Air at up to 0.7 MPa drives this piston both ways in a 12 mm bore, which makes 79 N of thrust. It screws onto an M4 rod stud that enters 6 mm from the front, where a spacer's hub lies against its face and carries a ring magnet 11 mm across with 0.2 mm of end play, and it carries a double-acting seal 1.6 mm wide for a 7.5 mm groove root. No air may pass along the thread. With the slide retracted, the cylinder's end cap is 10.8 mm behind the piston's front face, and the piston may overrun by 0.6 mm as the stop gives; 12,000 a year.

Leakage past the stud is the point to settle first. I make the thread blind, so no seal is needed there: 7.1 mm of thread, drilled 8.2 mm deep. The skirt is only 6 mm long, so a 7 mm boss behind it carries the hole on and closes it with 1.3 mm of metal. That needs the flat floor drawn here, finished with a flat-ended drill: the point of a common 118° drill would go 1 mm deeper and leave 0.3 mm in the middle. Overall length is 9.5 mm, which leaves 0.7 mm to the cap after the overrun.

Turned 6061 keeps the moving mass low and doesn't disturb the magnet. The skirt is 11.9 mm across, about 0.05 mm clear of the bore all round, so the seal has little gap to squeeze into.

The groove sits in the middle of the skirt and is 1.85 mm wide for a 1.6 mm seal, so air can get beside the seal and press it outward. Under the groove 1.75 mm of wall remains round the M4 thread.

The model, in OpenSCAD:

```openscad
// Piston.

$fn = 96;

lead_in = 0.3;
edge_break = 0.2;
stud_d = 4;
stud_pitch = 0.7;  // metric coarse
piston_d = 11.9;
piston_l = 6;
piston_groove_d = 7.5;
piston_groove_w = 1.85;
boss_d = 7;
boss_l = 3.5;
piston_thread_l = 7.1;  // the thread is blind, so no air passes along it
piston_drilled = 8.2;
eps = 0.01;

// A cylinder standing on z = 0, with its ends chamfered.
module chamfered_cylinder(d, l, bottom = 0, top = 0) {
    rotate_extrude()
        polygon(concat(
            [[0, 0], [d / 2 - bottom, 0]],
            bottom > 0 ? [[d / 2, bottom]] : [],
            [[d / 2, l - top]],
            top > 0 ? [[d / 2 - top, l]] : [],
            [[0, l]]
        ));
}

module groove() {
    translate([0, 0, (piston_l - piston_groove_w) / 2])
        difference() {
            cylinder(d = piston_d + 2, h = piston_groove_w);
            translate([0, 0, -eps])
                cylinder(d = piston_groove_d, h = piston_groove_w + 2 * eps);
        }
}

// A hole going up from z = 0: eased mouth, thread, then the tapping drill.
module tapped_hole(d, pitch, depth, drilled, ease = edge_break) {
    drill_r = (d - pitch) / 2;
    rotate_extrude()
        polygon([
            [0, -eps],
            [d / 2 + ease + eps, -eps],
            [d / 2, ease],
            [d / 2, depth],
            [drill_r, depth],
            [drill_r, drilled],
            [0, drilled]
        ]);
}

module piston() {
    difference() {
        union() {
            difference() {
                chamfered_cylinder(piston_d, piston_l, bottom = lead_in, top = lead_in);
                groove();
            }
            chamfered_cylinder(boss_d, piston_l + boss_l, top = lead_in);
        }
        tapped_hole(stud_d, stud_pitch, piston_thread_l, piston_drilled);
    }
}

piston();
```
